This is the end plate of the diaphragm pump in a pipette controller. It closes the valves and connects the pump to two hoses. Origin: centre of its inner face; z outward, y up the handle towards the hoses, in mm.

- Against z = 0 lie the chamber plate, 21 square, and in its recess a 0.8 thick silicone sheet, 18 across, flush with it. Two flaps in the sheet, 3.2 wide and 5.2 long, hang from y = 4 towards -y. The one at x = 3.5 (inlet) must shut against this part; the one at x = -3.5 (outlet) opens towards it.
- Hoses: silicone, 3 bore, 5 outside, along y at x = ±3.5, z = 2.6. They reach down to about y = 11.
- Screws: 2.2 with 4.2 heads, at (±8, ±8).
- A rubber buffer, 8 across, is stuck on the outside at (0, -6.2).

It passes 5 mL/s of air at up to 0.3 bar. The housing leaves 21.2 square, open towards the hoses. 30,000 a year, please.

The head must seal a rubber sheet on one side and hold two hoses on the other. Moulded in ABS, the plate and its hose spigots are one piece, with no joint to leak.

The plate is 2 mm thick. A 0.1 mm bead on its inner face presses the sheet round the flaps, 1.1 mm clear of their roots so that it doesn't cock them. The inlet flap closes on a seat that stands 0.1 mm proud and leans 2.4° with the bent flap. The outlet flap opens into a pocket 0.7 mm deep, whose hole is near the root, where the flap hardly moves.

From each hole a low pipe runs across the outside to a spigot at the upper edge. The pipes are 3.8 mm wide at the foot, which leaves 0.5 mm to the screw heads, and they end short of the buffer.

The spigots are 3.3 mm with a 3.8 mm barb, so the 3 mm hose grips by its own stretch. Through the 1.3 mm passage, 5 mL/s moves at 5000 / 1.33 = 3.8 m/s.

The part in FreeCAD (millimetres):

```python
"""Pump head."""

import math

import FreeCAD as App
import Part
from FreeCAD import Vector

HOSE_BORE = 3
SPIGOT_D = 3.3
BARB_D = 3.8
PASSAGE = 1.3
PLATE = 21
HEAD_T = 2
PUMP_SCREWS = [(x, y) for x in (-8, 8) for y in (-8, 8)]
PIPE_Z = 2.6
FLAP_X = 3.5
FLAP_SEAT = 0.4
FLAP_HINGE = 4
FLAP_POCKET = (4.8, 6)
POCKET_DEEP = 0.7
FLAP_BEAD = 0.1
SEAT_RISE, SEAT_SLOPE = 0.1, 2.4  # a seat bends its flap so far, and leans as the flap then does
PUMP_PORTS = [(FLAP_X, FLAP_SEAT), (-FLAP_X, FLAP_HINGE - 1.2)]  # inlet, outlet
PUMP_TIPS = [
    App.Placement(Vector(x, PLATE / 2 + 5.2, PIPE_Z), App.Rotation(Vector(1, 0, 0), -90))
    for x, _ in PUMP_PORTS
]


def outline(x, y, z, wide, long, radius):
    """A rounded rectangle centred on x, y at height z."""
    a, b = wide / 2 - radius, long / 2 - radius
    centres = [(x + a, y + b), (x - a, y + b), (x - a, y - b), (x + a, y - b)]
    arcs = [
        Part.makeCircle(radius, Vector(cx, cy, z), Vector(0, 0, 1), 90 * i, 90 * i + 90)
        for i, (cx, cy) in enumerate(centres)
    ]
    edges = []
    for i, arc in enumerate(arcs):
        edges.append(Part.makeLine(arcs[i - 1].Vertexes[-1].Point, arc.Vertexes[0].Point))
        edges.append(arc)
    return Part.Wire(edges)


def prism(wire, height):
    return Part.Face(wire).extrude(Vector(0, 0, height))


def spigot(length):
    """A barbed spigot with its tip at the origin; the passage is left to the piece."""
    r = SPIGOT_D / 2
    stem = Part.makeCylinder(r, length - 2.2, Vector(0, 0, -length))
    back = Part.makeCone(r, BARB_D / 2, 0.2, Vector(0, 0, -2.2))
    barb = Part.makeCone(BARB_D / 2, HOSE_BORE / 2 - 0.05, 2, Vector(0, 0, -2))
    return stem.multiFuse([back, barb])


def pump_plate(thick):
    """A plate whose face bears on the flap sheet: the pocket that one flap opens into, the other flap's seat, and a bead that seals round both.
    The chamber plate has a like bead opposite. Both lie clear of the flaps' roots, so that they don't cock the flaps."""
    (wide, long), middle = FLAP_POCKET, FLAP_HINGE - FLAP_POCKET[1] / 2
    inset = thick * math.tan(math.radians(0.6))
    plate = Part.makeLoft([
        outline(0, 0, 0, PLATE, PLATE, 1),
        outline(0, 0, thick, PLATE - 2 * inset, PLATE - 2 * inset, 1 - inset),
    ], True, True)
    for x, y in PUMP_SCREWS:
        plate = plate.cut(Part.makeCone(1.18, 1.24, thick, Vector(x, y, 0)))
    plate = plate.cut(prism(outline(-FLAP_X, middle, 0, wide, long, 0.8), POCKET_DEEP))

    bead = prism(outline(0, middle + 0.5, -FLAP_BEAD, 2 * FLAP_X + wide + 2.2, long + 3.2, 2), FLAP_BEAD)
    for x in (-FLAP_X, FLAP_X):
        bead = bead.cut(prism(outline(x, middle + 0.5, -FLAP_BEAD, wide + 0.2, long + 1.2, 0.9), FLAP_BEAD))

    lean = App.Rotation(Vector(0, 1, 0), 180) * App.Rotation(Vector(1, 0, 0), -SEAT_SLOPE)
    seat = Part.makeCone(1.4, 1.25, 0.5, Vector(0, 0, -0.5))
    seat = seat.transformed(App.Placement(Vector(FLAP_X, FLAP_SEAT, -SEAT_RISE), lean).toMatrix())
    return plate.fuse(bead).fuse(seat).removeSplitter()


head = pump_plate(HEAD_T)
for (x, y), tip in zip(PUMP_PORTS, PUMP_TIPS):
    end = PLATE / 2 - 0.1
    block = Part.Face(Part.makePolygon([
        Vector(x - 1.9, end, 1.5),
        Vector(x + 1.9, end, 1.5),
        Vector(x + 1.75, end, PIPE_Z + 1.75),
        Vector(x - 1.75, end, PIPE_Z + 1.75),
        Vector(x - 1.9, end, 1.5),
    ])).extrude(Vector(0, -(PLATE / 2 + 1.8 - y), 0))
    block = block.makeFillet(1.5, [
        e for e in block.Edges if e.BoundBox.YLength > 1 and e.CenterOfMass.z > PIPE_Z
    ])
    head = head.fuse(block).fuse(spigot(5.5).transformed(tip.toMatrix())).removeSplitter()
    head = head.cut(Part.makeCylinder(PASSAGE / 2, 20, Vector(x, y - 0.8, PIPE_Z), Vector(0, 1, 0)))
    head = head.cut(Part.makeCylinder(0.6, PIPE_Z + 1, Vector(x, y, -1)))

result = head.removeSplitter()
Part.show(result)
```
